A block on the rear end of a slide's table takes the blows at both ends of travel, up to 500 N each time, about once a second. 3,000 a year.

Datum: the table's rear end, x from its centre line, z from the slide's underside. The table's belly is at z 18.5, with M3 threads at x ±6.7, z 22.3. Moving back, the block's rear face hits a fixed 6 mm buffer at x 0.7, z 21. Moving out, an adjustable M8x1 stop in the block, at x -7.4, z 13.7, hits a finger whose face comes to 3.45 mm ahead of the datum. Its 6.1 mm buffer swells to about 7 mm. A 5.6 mm wedge sleeve and M2.5 screw lock it from behind, 6.5 mm off its axis and 10° below level toward +x.

The front face also stops two ball cages, centred at x ±13.1, z 22.5, with 2.4 mm ends. The channel is 27.2 mm wide; its floor is at z 8 up to x 4.5, then z 18. You have 11 mm behind the table.

Repeated 500 N blows on a small face and on a fine thread call for steel. The block is milled from pre-hardened 42CrMo4, so no heat treatment can distort it afterwards.

It fills the channel's shape: 25.6 mm wide across the table's end, which reaches the cages' ends, with a leg down to z 8.6 on the deep side for the adjustable stop. It is 8.5 mm long.

The leg reaches 1 mm further forward, under the table. That leaves 7 mm of M8x1 thread behind a counterbore of 8.2 x 2.5 mm, where the buffer can swell without meeting the thread.

The outward blow pries the block about its top edge: 500 × 12.8/4.2 = 1,520 N, nearly all on the M3 screw at x -6.7. That is half its class 8.8 yield load; its life must be tested.

The wedge's seat cuts into the side of the stop's thread and ends in a 90° cone. It lies 0.25 mm nearer the stop than the screw does, so tightening draws the wedge against the thread.

The part in CadQuery (millimetres):

```python
"""Stop block. x and z are the brief's; y runs forward from the block's rear face, so the table's rear end is at y = 8.5."""

import math
import cadquery as cq

M3_CLEAR = 3.4
BREAK = 0.2
HEIGHT = 26.6
EDGE_R = 0.5
CHANNEL_R = 2
END_SCREW_X, END_SCREW_Z = 6.7, 22.3
END_GRIP = 5.3
STOP_D = 8
BUFFER_ROOM, BUFFER_ROOM_L = 8.2, 2.5  # counterbore where the buffer bulges
FRONT_STOP, FRONT_CLAMP_ANGLE = (-7.4, 13.7), -10
CLAMP_SPAN, CLAMP_SEAT_D = 6.5, 6.2
CLAMP_D = 5.6
CLAMP_L = 3.2
CLAMP_NOSE = 1.1
CLAMP_TOP, CLAMP_DRAW = 2.5, 0.25  # depth of the sleeve; its seat lies so much nearer the stop, and draws it there
CLAMP_SCREW = 2.5
CLAMP_WINDOW, CLAMP_WINDOW_L = 4, 6.1  # from the stop's thread to the foot of the cone, so that the tap leaves no feather edges
BLOCK_L, BLOCK_X, BLOCK_Z1, BLOCK_Z0, LEG_X, LEG_Z, BLOCK_R = 8.5, 12.8, 26.5, 18.4, 4, 8.6, 3
BLOCK_SINK = 6
LEG_LEDGE = 1  # the leg reaches under the table
END_SCREWS = [(-END_SCREW_X, END_SCREW_Z), (END_SCREW_X, END_SCREW_Z)]
CLAMP_SEAT_L = CLAMP_TOP + CLAMP_L - CLAMP_NOSE - ((CLAMP_SEAT_D - CLAMP_D) / 2 - CLAMP_DRAW)  # to the rim of the seat's cone


def polar(centre, radius, angle):
    return (centre[0] + radius * math.cos(math.radians(angle)), centre[1] + radius * math.sin(math.radians(angle)))


def section(y=0):
    """The plane of a cross section; extrude by a negative amount to go forward."""
    return cq.Workplane("XZ", origin=(0, y, 0))


def corner(x, z):
    """Selector for the block's long edge at a corner of its section."""
    return cq.selectors.NearestToPointSelector((x, (BLOCK_L + LEG_LEDGE) / 2, z))


def clamp_seat(stop, angle):
    """Cutter for a stop clamp in a rear face: a bore that cuts into the stop's thread and ends in a 90 degree cone."""
    r, seat = CLAMP_SEAT_D / 2, polar(stop, CLAMP_SPAN - CLAMP_DRAW, angle)
    window_span = CLAMP_SPAN - CLAMP_WINDOW / 2  # to the centre of the window's round end
    bore = section().pushPoints([seat]).circle(r).extrude(-CLAMP_SEAT_L)
    cone = cq.Solid.makeCone(r, 0.5, r - 0.5, cq.Vector(seat[0], CLAMP_SEAT_L, seat[1]), cq.Vector(0, 1, 0))
    window = (
        section()
        .pushPoints([polar(stop, window_span / 2, angle)])
        .slot2D(window_span + CLAMP_WINDOW, CLAMP_WINDOW, angle)
        .extrude(-CLAMP_WINDOW_L)
    )
    return bore.union(cq.Workplane(obj=cone)).union(window)


block = (
    section()
    .polyline([
        (-BLOCK_X, LEG_Z),
        (LEG_X, LEG_Z),
        (LEG_X, BLOCK_Z0),
        (BLOCK_X, BLOCK_Z0),
        (BLOCK_X, BLOCK_Z1),
        (-BLOCK_X, BLOCK_Z1),
    ])
    .close()
    .extrude(-BLOCK_L - LEG_LEDGE)
)
block = block.edges("|Y and <Z").fillet(BLOCK_R)
block = block.edges("|Y").edges(corner(BLOCK_X, BLOCK_Z0)).fillet(BLOCK_R)
block = block.edges("|Y").edges(corner(LEG_X, BLOCK_Z0)).fillet(CHANNEL_R + 0.2)
block = block.edges("|Y and >Z").fillet(EDGE_R)
block = block.faces("<Y").edges().chamfer(BREAK)

block = block.cut(
    section(BLOCK_L)
    .center(0, BLOCK_Z0)
    .rect(3 * BLOCK_X, HEIGHT, centered=(True, False))
    .extrude(-LEG_LEDGE)
)

block = block.pushPoints(END_SCREWS).cboreHole(M3_CLEAR, BLOCK_SINK, BLOCK_L - END_GRIP)
block = block.faces("<Y").edges().filter(lambda e: e.IsClosed()).chamfer(BREAK)

block = block.pushPoints([FRONT_STOP]).hole(STOP_D)
block = block.cut(
    section(BLOCK_L + LEG_LEDGE).pushPoints([FRONT_STOP]).circle(BUFFER_ROOM / 2).extrude(BUFFER_ROOM_L)
)

block = block.pushPoints([polar(FRONT_STOP, CLAMP_SPAN, FRONT_CLAMP_ANGLE)]).hole(CLAMP_SCREW)
block = block.cut(clamp_seat(FRONT_STOP, FRONT_CLAMP_ANGLE))

result = block
```
